A wall-hung steel junction box, 480 mm long and 230 mm deep, needs a bottom that is fitted after its back and roof have been bent from one sheet; 1,500 a year are needed, for dry rooms. Measured from the outer face of the back and from the box's underside, the back ends in an inward flange 20 mm wide and 1.5 mm thick whose bend reaches 3 mm in, both end panels stand on the bottom with 20 mm flanges along it and up the front, and a removable cover lies on the front plane at 230 mm. A bracket standing on the bottom, 362 to 458 mm from the cable end, passes on about half of a 350 N push toward the cover, and the lowest cable terminal, whose lower edge is 28.6 mm up, must stay in reach from the front.

The bottom has to tie three finished neighbours together and give the cover something to lie on. It is 1.5 mm S235, turret punched, bent once, spot welded and powder coated with the box. The blank is a rectangle with two notched corners, so it needs no die of its own.

The sheet starts 4.5 mm from the back's outer face. That clears the back's bend by 1.5 mm and leaves a 15.5 mm lap on its flange for the spot welds.

The front edge is turned up 20 mm. This makes the face for the cover and stiffens the long free edge. Its top is 21.5 mm above the box's underside, about 7 mm below the lowest terminal. At each end the turned-up edge is cut back 21 mm, so the end panels' 20 mm front flanges fit beside it with 1 mm to spare.

The model, in CadQuery:

```python
"""Floor. Heights count from its own underside, which lies on the back's flange, 1.5 above the box's underside."""

import cadquery as cq

LENGTH = 480
DEPTH = 230
T = 1.5  # sheet of the box, and its inside bend radius
LAP = 20  # flanges

floor = (
    cq.Workplane("YZ")
    .moveTo(3 * T, 0)
    .lineTo(DEPTH - 2 * T, 0)
    .tangentArcPoint((DEPTH, 2 * T), relative=False)
    .lineTo(DEPTH, LAP)
    .lineTo(DEPTH - T, LAP)
    .lineTo(DEPTH - T, 2 * T)
    .tangentArcPoint((DEPTH - 2 * T, T), relative=False)
    .lineTo(3 * T, T)
    .close()
    .extrude(LENGTH)
)

# room for the end panels' flanges
room = (
    cq.Workplane("XZ", origin=(0, DEPTH, 0))
    .pushPoints([(x, LAP / 2) for x in ((LAP + 1) / 2, LENGTH - (LAP + 1) / 2)])
    .rect(LAP + 1, LAP)
    .extrude(2 * T)
)

result = floor.cut(room)
```
